Job: hold a glass syringe barrel onto a plastic valve so that the pair can be unscrewed by hand. Zero is the valve's face, measured downwards. The port goes up into the valve, M6 x 1, threaded 6.5 mm deep, with a flat floor at 8 mm. The glass is 9 mm outside and its top end sits 4 mm below the face.

A soft liner lies between them and does the sealing. It has a 9 mm flange, 1 mm thick, on the glass, and a 2.96 mm tube running up to the port's floor. Your part must let that tube reach the floor first. Water at 3 bar and the plunger's drag pull the barrel down with about 26 N. It may get splashed. Eight in each machine, 2,400 a year.

I read this as a cup for the glass with a hollow stud on top, turned in one piece from 316 bar. Stainless keeps a thin threaded stud strong and tolerates splashes.

The cup is 12 mm outside with a 9.1 mm bore, 8 mm deep. The liner's flange takes the top 1 mm and the glass the other 7 mm, bonded with a 0.05 mm gap all round. The bond area is π x 9 x 7 = 198 mm², so 26 N gives 0.13 MPa.

The M6 stud has a 3 mm bore for the liner. Its end stops 0.2 mm short of the port's floor, so the liner seals first and the metal then limits how far it is squeezed. The cup's shoulder stays 2 mm off the valve's face for the same reason.

The thread relief is the smallest section, 4.6 mm outside and 3 mm inside. Its 9.6 mm² carries the 26 N at under 3 MPa, before tightening. The cup's 1 mm top is stressed more, because it bends: 26 N at a lever of 2.25 mm, from the bore's edge to the stud, is 59 Nmm. Spread over the stud's 14.5 mm girth, that gives at most about 24 MPa, still far below the 200 MPa or so at which 316 yields.

CAD program (build123d, mm):

```python
"""Barrel cap. Z points up; its zero is the inner end of the cup's bore, 3 mm below the valve's face."""

from build123d import *

UP = Vector(0, 0, 1)
DOWN = -UP
CUT = Mode.SUBTRACT
ORIGIN = (0, 0, 0)
PLAY = 0.1
BARREL_D = 9
CAP_L = 11


def aim(point, normal, x_dir=None):
    return Plane(origin=point, x_dir=x_dir, z_dir=normal).location


def turned(start, *steps, mode=Mode.ADD):
    """A stepped round about z; each step is (diameter, the z at which it ends)."""
    outline = [(0, start)]
    for d, z in steps:
        outline += [(d / 2, outline[-1][1]), (d / 2, z)]
    spun(outline + [(0, z)], mode)


def spun(outline, mode=Mode.ADD):
    with BuildSketch(Plane.XZ) as sketch:
        Polygon(*outline, align=None)
    revolve(sketch.sketch, Axis.Z, mode=mode)


def drill(d, depth, normal, points):
    with Locations(*[aim(p, normal) for p in points]):
        Cylinder(d / 2, depth, align=(Align.CENTER, Align.CENTER, Align.MAX), mode=CUT)


with BuildPart() as p:
    turned(-8, (12, 1), (4.6, 3), (6, 9.3), (4.6, CAP_L - 0.2))
    drill(BARREL_D + PLAY, 8, DOWN, [(0, 0, -8)])
    drill(3, CAP_L, DOWN, [ORIGIN])

result = p.part
```
